Two blade frames run up and down in a bread slicer, and their tops are steadied by a block in the middle of a cross member. That cross member is the part wanted; it also ties the machine's walls together.

- Walls: 4 mm thick, 492 mm apart inside, each with an 8.5 mm hole on the member's axis.
- The block is 40 mm wide, centred between the walls, bored to suit the member and locked on it by a screw.
- Load: up to 100 N at the middle, square to the axis, reversing 734 times a minute. The middle should move less than 0.3 mm.
- Room: moving parts come within 23 mm of the axis from below.
- It sits above the bread, so it must not rust or shed anything.
- 1,000 a year.

Stiffness decides the diameter. A 20 mm bar, taken as freely held at its ends, moves 100 x 492³ / (48 x 193,000 x 7,854) = 0.16 mm at the middle, inside the 0.3 mm asked, and it leaves 13 mm to the parts that rise beneath it.

I use bright 304 bar as delivered. It needs no coating that could flake over the bread, and the block can be slid along it and locked anywhere, so there are no steps or flats to turn.

The bar is sawn and faced to 492 mm, and its end faces set the distance between the walls. Each end is tapped M8, 11 mm deep. A 12 mm screw through the 4 mm wall uses 8 mm of that, so it clamps before it bottoms. The end edges are chamfered 0.5 mm.

CAD program (FreeCAD, mm):

```python
"""Main shaft."""

import FreeCAD as App
import Part
from FreeCAD import Vector

COARSE = {4: 0.7, 5: 0.8, 6: 1, 8: 1.25, 10: 1.5, 12: 1.75, 16: 2}  # thread pitches
HALF_W = 250
SIDE_T = 4
INSIDE = HALF_W - SIDE_T
BAR_TAP = {6: 10, 8: 11}  # depth of thread in the cross members
MAIN_D = 20


def tapped(body, top, d, depth):
    """A blind tapped hole in the middle of a face, drilled three pitches deeper."""
    pitch = COARSE[d]
    down = Vector(0, 0, -1)
    drill = Part.makeCylinder((d - pitch) / 2, depth + 3 * pitch, top, down)
    thread = Part.makeCylinder(d / 2, depth, top, down)
    return body.cut(drill).cut(thread)


d = MAIN_D
screw = 8

# half the shaft, from the middle to one end
half = Part.makeCylinder(d / 2, INSIDE)
rim = [e for e in half.Edges if e.BoundBox.ZMin > INSIDE - 0.1]
half = half.makeChamfer(0.5, rim)
half = tapped(half, Vector(0, 0, INSIDE), screw, BAR_TAP[screw])

bar = half.fuse(half.mirror(Vector(0, 0, 0), Vector(0, 0, 1)))

result = bar
Part.show(result)
```
